We need the right hind leg of a toy elephant: a fixed, sculpted haunch and foot that also steadies a support wheel. 200,000 a year.

Datum: x rearward and h above the floor in the toy; d outward from the shell's flat seat.

- The seat has two holes at (36, 47) and (54, 47), 4.7 mm across at the seat, 4.62 mm at their far end, 4 mm deep.
- The wheel's stub axle stands at (47, 11). It tapers to 3.8 mm and ends at d = 2.5.
- The wheel is 22 mm across; its outer face lies at d = −2.2. It turns freely and may carry 35 N when a child leans on the toy.

The shell's pocket will follow your outline with a 0.25 mm gap. Stay within x 19 to 69, h 4 to 67 and d 20. The leg shows a paw print and toenails, is handled and dropped, and never comes off.

The leg is decoration with one working job: holding the free end of the wheel's stub, so that the stub is not a bare cantilever under 35 N.

It is an ABS moulding, open toward the shell, with a 1.6 mm wall that follows the sculpted outside. ABS stands drops and can be cemented to the seat.

Two pegs, 4.6 mm at the root and 4 mm long, taper with the holes and leave about 0.1 mm across. They are cored to 2.6 mm, which lessens the sink in the visible face but doesn't prevent it: their tubes meet that face with walls of 1.6 mm, where 60% of the face's own wall would be safe: about 1 mm, and only 0.7 mm under the paw print. One stands behind the print's pad and the other behind the edge of a toe, so sink marks must be expected at both.

The stub's socket is a 4.1 mm bore in a 6.4 mm tube. It stands 1.9 mm proud of the seat, which leaves 0.3 mm to the wheel and so also keeps the wheel on. The bore ends blind behind the outer wall. The tube is about 1.4 mm thick where it meets that wall, also more than the safe 1 mm, so a sink mark must be expected on the foot too.

Paw print and toenails are sunk 0.5 mm, which gives them a clear edge and still leaves 1.1 mm of wall.

The model, in CadQuery:

```python
"""Right hind leg. x and y are the brief's x and h. It is drawn as a left leg, with d along +z, and mirrored at the end, so in the result d runs along -z."""

import math
import cadquery as cq

DRAFT, SLIGHT = 1, 0.6  # draft of walls; of ribs, pins and bores
RELIEF = 0.5
LEAD_IN = 0.3
LEG_WALL = 1.6
HAUNCH_Z = 26
HIND_LEG = [
    (40.5, 62.9, 51.5, 62.8, 2.5, 0.55, 0.55, 0.5),
    (32.5, 58.8, 59.5, 58.6, 11, 0.57, 0.57, 0.5),
    (25, 49.5, 66, 49.5, 16.5, 0.58, 0.58, 0.5),
    (22.3, 38, 65.3, 38, 17.2, 0.58, 0.58, 0.5),
    (23.6, 26, 60.4, 26, 15.8, 0.61, 0.6, 0.5),
    (25.8, 17.5, 61.6, 18.5, 15, 0.64, 0.62, 0.5),
    (26.6, 11.4, 60, 12.8, 12.8, 0.64, 0.62, 0.5),
    (31.5, 7.8, 54.5, 8.2, 7.5, 0.6, 0.6, 0.5),
    (38.5, 6.6, 48, 6.8, 2.4, 0.55, 0.55, 0.5),
]
HIND_PAW = [
    [(45.1, 50.9), (46.8, 55.4), (50, 56.4), (52, 53.4), (55.7, 52.6), (57.5, 49.3), (55.5, 45.2), (49.5, 43.8), (45.7, 45.8)],
    [(35.5, 45.1), (36.4, 48.2), (37.6, 51.6), (40.4, 51.6), (42.8, 47.1), (41.6, 43.2), (37.4, 43.1)],
    [(42.2, 38.9), (43.9, 41.8), (47.2, 42.2), (49.6, 39.4), (48.3, 37.2), (45.9, 37.6), (43.6, 36.9)],
    [(28.6, 16.4), (31.5, 18.2), (34.6, 17.2), (37, 20.2), (41.6, 20.4), (44.6, 16.1), (44, 12.4), (36, 11.8), (30, 12.6)],
]
HAUNCH_PEGS = [(36, 47), (54, 47)]
WHEEL = (47, 11)
WHEEL_Z = 18.8
WHEEL_W = 5
STUB_D = 4


def cone(d, z0, z1, draft=DRAFT):
    """A pin or hole along z, d across at z0, that widens by its draft toward z1."""
    grown = d + 2 * abs(z1 - z0) * math.tan(math.radians(draft))
    return cq.Workplane(obj=cq.Solid.makeCone(d / 2, grown / 2, abs(z1 - z0), cq.Vector(0, 0, z0), cq.Vector(0, 0, z1 - z0)))


def tip(d, z, way):
    """The lead-in of a pin that ends at z, pointing to +z if way is 1."""
    return turned([(d / 2 - LEAD_IN, z), (d / 2 + LEAD_IN, z), (d / 2 + LEAD_IN, z - way * 2 * LEAD_IN)])


def turned(points):
    """The solid that a profile of (radius, z) sweeps about z."""
    return cq.Workplane("XZ").polyline(points).close().revolve(360, (0, 0), (0, 1))


def raised(points, z0, z1):
    """The solid inside a smooth closed curve, from z0 to z1."""
    return cq.Workplane("XY", origin=(0, 0, z0)).spline(points, periodic=True, makeWire=True).extrude(z1 - z0)


def blended(rows, steps=3):
    """More rows, on smooth curves through the given ones."""
    gaps = [math.dist(a[:5], b[:5]) ** 0.5 for a, b in zip(rows, rows[1:])]
    rates = [[(v - u) / h for u, v in zip(a, b)] for a, b, h in zip(rows, rows[1:], gaps)]
    slopes = [[(p * k + q * h) / (h + k) for p, q in zip(a, b)] for a, b, h, k in zip(rates, rates[1:], gaps, gaps[1:])]
    slopes = [[2 * r - s for r, s in zip(rates[0], slopes[0])], *slopes, [2 * r - s for r, s in zip(rates[-1], slopes[-1])]]
    out = []
    for a, b, p, q, h in zip(rows, rows[1:], slopes, slopes[1:], gaps):
        for t in (i / steps for i in range(steps)):
            out.append([(1 + 2 * t) * (1 - t) ** 2 * u + t * (1 - t) ** 2 * h * m + t * t * (3 - 2 * t) * v + t * t * (t - 1) * h * n for u, v, m, n in zip(a, b, p, q)])
    return [*out, rows[-1]]


def arch(row, t):
    """A point of a row's arch: t is -1 at foot a, 0 on the crest and 1 at foot b. Both feet lean in, for draft."""
    ax, ay, bx, by, rise, full_a, full_b, crest = row
    a, b = cq.Vector(ax, ay, 0), cq.Vector(bx, by, 0)
    middle = a + (b - a) * crest
    foot, full, s = (a, full_a, 1 + t) if t < 0 else (b, full_b, 1 - t)
    up, across = cq.Vector(0, 0, rise), middle - foot
    knee = foot + up * full + across.normalized() * (rise * full * math.tan(math.radians(2 * DRAFT)))
    return foot * (1 - s) ** 3 + knee * (3 * s * (1 - s) ** 2) + (middle + up - across * full) * (3 * s * s * (1 - s)) + (middle + up) * s**3


def sections(rows, inset, spots):
    """The points of every arch at these spots, moved in square to the surface. The two end arches stay flat."""
    rows, out = blended(rows), []
    for i, row in enumerate(rows):
        before, after = rows[max(i - 1, 0)], rows[min(i + 1, len(rows) - 1)]
        normal = lambda t: (arch(row, t + 0.01) - arch(row, t - 0.01)).cross(arch(after, t) - arch(before, t)).normalized()
        inward = -inset * math.copysign(1, normal(0).z)
        out.append([arch(row, t) + normal(t) * inward for t in spots])
    for end, step in ((0, 1), (-1, -1)):
        crest = arch(rows[end], 0)
        ahead = (arch(rows[end], 1) - arch(rows[end], -1)).cross(cq.Vector(0, 0, 1)).normalized()
        ahead = ahead * math.copysign(1, ahead.dot(arch(rows[end + step], 0) - crest))
        out[end] = [p - ahead * (ahead.dot(p - crest) - inset) for p in out[end]]
    return out


def sculpted(rows, inset=0.0, past=0.1):
    """A smooth half body lofted through rows. Its feet run on a little past z = 0."""
    wires = []
    for points in sections(rows, inset, [k * (1 + past) / 10 for k in range(-10, 11)]):
        curve = cq.Edge.makeSpline(points, parameters=[float(k) for k in range(21)])
        wires.append(cq.Wire.assembleEdges([curve, cq.Edge.makeLine(points[-1], points[0])]))
    return cq.Workplane(obj=cq.Solid.makeLoft(wires))


def make_left_hind_leg():
    below = cq.Workplane("XY", origin=(0, 0, -10)).box(200, 200, 20)

    # two pegs and the axle's socket
    peg = (
        cone(4.6, 0, -4, -SLIGHT)
        .cut(tip(4.5, -4, -1))
        .union(cone(5.2, 0, 20, SLIGHT))
        .cut(cone(2.6, -4, 20, -SLIGHT))
    )
    socket = cone(STUB_D + 2.4, WHEEL_Z + WHEEL_W + 0.3 - HAUNCH_Z, 20, SLIGHT).cut(cone(STUB_D + 0.1, -3, 20, -SLIGHT))
    tubes = socket.translate((*WHEEL, 0))
    for x, y in HAUNCH_PEGS:
        tubes = tubes.union(peg.translate((x, y, 0)))

    leg = sculpted(HIND_LEG).cut(below)
    under = sculpted(HIND_LEG, RELIEF, past=0.15)
    for mark in HIND_PAW:
        leg = leg.cut(raised(mark, 2, 20).cut(under))
    leg = leg.cut(sculpted(HIND_LEG, LEG_WALL, past=0.2).cut(tubes))
    return leg.union(tubes.intersect(below))


piece = make_left_hind_leg()

result = piece.mirror("XY")
```
